This worm moves one prosthetic digit and must hold it with the current off. Two go in each hand: 80 a year.

All sizes are from the motor shaft's axis:
- The wheel's axis crosses at right angles, 10.4 mm away. The wheel is bronze, 17 teeth, module 0.8, 25 degree flanks, pitch radius 6.8 mm, 6 mm wide. Its gaps will be milled to your thread, with 0.06 mm backlash. The ratio is 17:1, right-handed.
- The shaft is 2.93 mm in diameter with a flat 1.065 mm from its centre. The worm must slide on it, so that the gearhead takes no thrust.
- Two bronze guides, 5.6 mm across, face each other 6.06 mm apart.
- The chamber is 9.6 mm wide.

It turns at 266 rpm without load, greased. Thrust is 110 N running and up to 820 N standing.

With 10.4 mm between the axes and 6.8 mm for the wheel, the pitch diameter is 7.2 mm. A ratio of 17:1 on 17 teeth means a single start, with a lead of 2.51 mm. That is a lead angle of 6.3 degrees. The thread alone locks only down to a friction of 0.10, about what greased steel on bronze has; with the end face rubbing on its guide, the worm locks down to about 0.065.

Steel is stronger than bronze, so I share the pitch unevenly: 1.15 mm for the thread, which leaves 1.30 mm for the wheel's teeth. The worm is 8.8 mm outside, 0.4 mm clear of the chamber on each side, and 5.2 mm at the root.

I turn it from 420 stainless, broach the bore, then harden and polish it, since it slides on bronze under load. The bore is 3.04 mm with a flat at 1.12 mm, loose enough to slide on the shaft. At 6 mm long it has 0.06 mm between the guides. Both ends are bevelled over 0.8 mm down to 5.4 mm, which takes off the thread's thin run-outs and leaves a flat face for the guides.

The part in CadQuery (millimetres):

```python
"""Worm."""

import math
import cadquery as cq

MODULE = 0.8
PRESSURE_ANGLE = 25
WORM_PITCH_D, WORM_L, WORM_CHAMFER, THREAD_T = 7.2, 6, 0.8, 1.15  # the steel thread is thinner than the bronze teeth
LEAD = math.pi * MODULE
FLANK = math.tan(math.radians(PRESSURE_ANGLE))
WORM_D, WORM_ROOT_D = WORM_PITCH_D + 2 * MODULE, WORM_PITCH_D - 2.5 * MODULE
WORM_GAP = LEAD - THREAD_T - 2.5 * MODULE * FLANK
SHAFT_D = 3
SHAFT_FLAT = 1.1
WORM_PLAY = 0.04

flare = (WORM_D / 2 + 0.1 - WORM_ROOT_D / 2) * FLANK
# four turns, right-handed, starting at +X, then turned to the wheel's side, -Y
turn = cq.Wire.makeHelix(LEAD, LEAD, WORM_PITCH_D / 2).Edges()[0]
path = cq.Wire.assembleEdges([turn.moved(cq.Location((0, 0, k * LEAD))) for k in range(-2, 2)])
groove = (
    cq.Workplane("XZ", origin=(0, 0, -2 * LEAD))
    .polyline([
        (WORM_ROOT_D / 2, -WORM_GAP / 2),
        (WORM_D / 2 + 0.1, -WORM_GAP / 2 - flare),
        (WORM_D / 2 + 0.1, WORM_GAP / 2 + flare),
        (WORM_ROOT_D / 2, WORM_GAP / 2),
    ])
    .close()
    .sweep(path, isFrenet=True, transition="transformed")
    .rotate((0, 0, 0), (0, 0, 1), -90)
)

# hardened and polished; its room is packed with PTFE grease
half = [(0, WORM_L / 2), (WORM_ROOT_D / 2 + 0.1, WORM_L / 2), (WORM_D / 2, WORM_L / 2 - WORM_CHAMFER)]
worm = (
    cq.Workplane("XZ")
    .polyline([(r, -z) for r, z in half] + half[::-1])
    .close()
    .revolve(360, (0, 0, 0), (0, 1, 0))
    .cut(groove)
)

# slides on the flat of the shaft
flat = (
    cq.Workplane("XY")
    .box(SHAFT_D, SHAFT_D, 2 * WORM_L, centered=(False, True, True))
    .translate((SHAFT_FLAT + WORM_PLAY / 2, 0, 0))
)
bore = cq.Workplane("XY").circle((SHAFT_D + WORM_PLAY) / 2).extrude(WORM_L, both=True).cut(flat)
worm = worm.cut(bore)

result = worm
```
